Design the part that joins a robot's forearm to its roll drive, 300 a year. Zero is the front face of the main bearing's inner ring, which has a Ø84 bore and sixteen M5 threads on a 100 mm circle. The bearing's fixed outer ring, Ø143, lies 1 mm behind. The reducer's output face lies 4 mm behind zero, with a Ø50 spigot 2.5 mm high and twelve M5 threads on 66 mm. In front comes the forearm's aluminium flange, with a Ø112 recess 5 mm deep, a Ø80 hollow, eight M6 screws on 124 mm that reach 8 mm past its face, and a 6 mm pin at 62 mm. A Ø38 cable sleeve is pressed into the middle. Drive torque peaks at 237 N m; a crash may tilt the joint with 2900 N m.

Three bolt circles and three centrings meet here, so all diameters must share one axis. The ring is turned from C45, drilled and blackened. Steel also gives the M6 threads full strength in only 8 mm.

The flange is Ø136 and 8 mm thick, so the forearm's screws end flush and can't touch the fixed ring behind. A Ø83.96 hub enters the bearing by 4 mm and meets the reducer there, with a recess for its spigot. In front, a Ø111.9 step 4 mm high centres the forearm.

Tilt goes through the bearing screws: 4 × 2900 / (16 × 0.1) = 7.3 kN each, within the roughly 10 kN to which a class 12.9 M5 is tightened. Their heads are sunk, for the forearm's flange covers them. The reducer's twelve carry only torque, 237 / (12 × 0.033) = 600 N each. Their heads stand proud inside the forearm's hollow.

The forearm's eight M6 screws are too few for the crash. Each would have to hold 4 × 2900 / (8 × 0.124) = 11.7 kN, but the aluminium under their heads lets them be tightened to only 9 kN, so the joint would gape. The ring therefore has twelve M6 threads on the same circle: the eight, and one more in the middle of each quarter. Each screw then needs 4 × 2900 / (12 × 0.124) = 7.8 kN. The forearm's designer is asked for four more screw holes like the eight, at 45° and 135° to either side of the pin; the joint bears the crash only with all twelve screws in.

The model, in FreeCAD:

```python
"""J4 output ring."""

import math
import FreeCAD as App
import Part
from FreeCAD import Vector

SLIP = 0.04
MILLED_SLIP = 0.1
CLEAR = {3: 3.4, 4: 4.5, 5: 5.5, 6: 6.6, 8: 9, 10: 11, 12: 13.5}


def polar(radius, degrees):
    return radius * math.cos(math.radians(degrees)), radius * math.sin(math.radians(degrees))


def circle(pcd, count):
    """A bolt circle; it straddles the centre lines."""
    return [polar(pcd / 2, 180 / count + 360 * k / count) for k in range(count)]


def turned(points):
    """Revolves a section in the XZ plane about Z."""
    face = Part.Face(Part.makePolygon(points + points[:1]))
    return face.revolve(Vector(0, 0, 0), Vector(0, 0, 1), 360)


def holes(level, spots, d, depth, sink=None):
    """Through holes down from level. sink: diameter and depth of a counterbore."""
    over = 1  # the tools run clear of the metal at both ends
    tools = [Part.makeCylinder(d / 2, depth + 2 * over, Vector(x, y, level - depth - over)) for x, y in spots]
    if sink:
        tools += [Part.makeCylinder(sink[0] / 2, sink[1] + over, Vector(x, y, level - sink[1])) for x, y in spots]
    return tools


J4_SLEEVE_D = 38
ROOT_PILOT = 112
ROOT_BOLTS = circle(124, 8) + circle(124, 4)  # eight alone would gape in a crash; the four more lie midway between the pin's centre lines
ROOT_DOWEL = [(0, 62)]


def broken(profile, size=0.5):
    """A section (diameter, level), drawn counterclockwise, with a lead-in chamfer on every outer corner."""
    points = [Vector(d / 2, 0, z) for d, z in profile]
    section = []
    for before, corner, after in zip(points[-1:] + points[:-1], points, points[1:] + points[:1]):
        a, b = corner - before, after - corner
        if a.cross(b).y < 0:
            a.normalize()
            b.normalize()
            section += [corner - a * size, corner + b * size]
        else:
            section.append(corner)
    return section


RING_THICK, RING_TOP, RING_HUB, RING_PILOT, RING_BOLTS, MAIN_BORE, MAIN_BOLTS = 8, 12, 4, 50, circle(66, 12), 84, circle(100, 16)  # its hub goes into the main bearing, and meets the reducer there
RING_SCREWS = holes(RING_TOP, RING_BOLTS, CLEAR[5], RING_TOP + RING_HUB)
MAIN_SCREWS = holes(RING_TOP, MAIN_BOLTS, CLEAR[5], RING_TOP, sink=(9, 5.2))
RING_CUTS = (RING_SCREWS + MAIN_SCREWS + holes(RING_THICK, ROOT_BOLTS, 6, RING_THICK)
             + holes(RING_THICK, [(y, -z) for y, z in ROOT_DOWEL], 6, RING_THICK))
J4_RING = broken([(J4_SLEEVE_D, 3 - RING_HUB), (RING_PILOT, 3 - RING_HUB), (RING_PILOT, -RING_HUB), (MAIN_BORE - SLIP, -RING_HUB), (MAIN_BORE - SLIP, 0), (136, 0), (136, RING_THICK),
                  (ROOT_PILOT - MILLED_SLIP, RING_THICK), (ROOT_PILOT - MILLED_SLIP, RING_TOP), (J4_SLEEVE_D, RING_TOP)])

result = turned(J4_RING).cut(RING_CUTS)
Part.show(result)
```
